This part closes the driven end of a scrubbing roller in a pool cleaner and passes the torque from a spindle to the roller's PVC tube. From the tube's sawn end as datum: the tube is 50 mm outside and 42.6 mm inside; the spindle has two flats and tapers by 0.5° a side, from 11.5 mm across and 9.2 mm over the flats at 3.8 mm outside to 11.3 and 9 mm at its end, 7.4 mm inside; a 2.9 mm thread-forming screw comes through it and reaches 10.5 mm further in; a fixed wall stands 4.7 mm outside. A jammed roller takes the drive's peak of 1 N m. The tube must fill with water and drain again, or the machine would float. 120,000 a year.

Torque comes in on two flats and leaves through a PVC tube, so I mould the part in ABS, which can be cemented to PVC. A skirt 12 mm long and 42.3 mm across enters the tube with 0.15 mm all round for the cement. A 1.6 mm flange stops on the sawn end and squares the part to it.

The socket for the spindle is 11.2 mm deep, with 0.1 mm of play on each flat. At 1 N m each flat carries about 215 N over half its width, or 5 to 6 MPa on average, which ABS bears easily. The boss round it is about 17 mm across and ends 3.8 mm outside the tube, clear of the wall.

Behind the socket a slimmer boss takes the screw in an 11.5 mm deep pilot hole. Four 6 mm holes in the end face flood and drain the tube. The mould parts under the flange and needs no slides.

The part in FreeCAD (millimetres):

```python
"""Drive plug. Its z runs outward along the roller's axis; the tube's sawn end lies at z = 137.4."""

import math
import FreeCAD as App
import Part
from FreeCAD import Vector

DRAFT, SEAT_DRAFT = 1, 0.55  # degrees on ribs, bosses and walls, and in holes and seats
SMALL = (2.9, 2.3, 3.2, 6.2)
EAR = 2.5  # thickness of the socket's floor
BRUSH_X = (2.8, 139)
TUBE_D = 50
TUBE_WALL = 3.7
PLUG_FLANGE = 1.6
FLOOD_HOLES, FLOOD_R, FLOOD_D = 4, 15.3, 6  # the tubes fill with water and drain again
SPINDLE_D = 12
SPINDLE_FLATS = 9
SPINDLE_END = 130
TUB_X = 141


def slope(degrees):
    return math.tan(math.radians(degrees))


def around(w, h, z):
    """A closed rectangular wire about the axis, at level z."""
    u, v = w / 2, h / 2
    return Part.makePolygon([Vector(-u, -v, z), Vector(u, -v, z), Vector(u, v, z), Vector(-u, v, z), Vector(-u, -v, z)])


def pad(w, h, a, b, draft=DRAFT):
    """A rectangular block from level a to level b, which narrows by its draft as it goes."""
    inset = abs(b - a) * slope(draft)
    return Part.makeLoft([around(w, h, a), around(w - 2 * inset, h - 2 * inset, b)], True, True)


def post(d, a, b, draft=DRAFT):
    """A round pad, d across at level a."""
    height = abs(b - a)
    return Part.makeCone(d / 2, d / 2 - height * slope(draft), height, Vector(0, 0, a), Vector(0, 0, math.copysign(1, b - a)))


def pilot(screw, a, b):
    """The hole for a thread-forming screw that enters at level a, with its lead-in."""
    hole = post(screw[1] + abs(b - a) * slope(SEAT_DRAFT), a, b, SEAT_DRAFT)
    return hole.fuse(post(screw[1] + 0.8, a, a + math.copysign(0.5, b - a), 45))


def plug_cup(face):
    """Flange and skirt of an end plug, with its flood holes."""
    r, seat = TUBE_D / 2 - TUBE_WALL - 0.15, face - PLUG_FLANGE
    flange = Part.makeCylinder(TUBE_D / 2 - 0.2, PLUG_FLANGE, Vector(0, 0, seat))
    skirt = Part.makeCone(r - 0.12, r, 11.3, Vector(0, 0, seat - 11.3))
    tip = Part.makeCone(r - 0.7, r - 0.12, 0.7, Vector(0, 0, seat - 12))
    hollow = Part.makeCone(r - 1.9, r - 2.1, face - 2.4 - (seat - 12), Vector(0, 0, seat - 12))
    holes = []
    for k in range(FLOOD_HOLES):
        angle = math.radians(45 + 360 * k / FLOOD_HOLES)
        holes.append(Part.makeCylinder(FLOOD_D / 2, 3, Vector(FLOOD_R * math.cos(angle), FLOOD_R * math.sin(angle), face - 3)))
    return flange.multiFuse([skirt, tip]).cut([hollow] + holes)


face = BRUSH_X[1]
plug = plug_cup(face).multiFuse([
    post(17, face, TUB_X + 0.2),
    post(16.6, face - 2, SPINDLE_END - EAR),
    post(SMALL[3] + 0.3, SPINDLE_END - EAR, SPINDLE_END - 13.5),
]).removeSplitter()
socket = post(SPINDLE_D - 0.3, TUB_X + 0.2, SPINDLE_END, draft=0.5).common(pad(SPINDLE_FLATS + 0.4, 20, TUB_X + 0.2, SPINDLE_END, draft=0.5))
plug = plug.cut(socket).cut(pilot(SMALL, SPINDLE_END, SPINDLE_END - 11.5))

result = plug.removeSplitter()
Part.show(result)
```
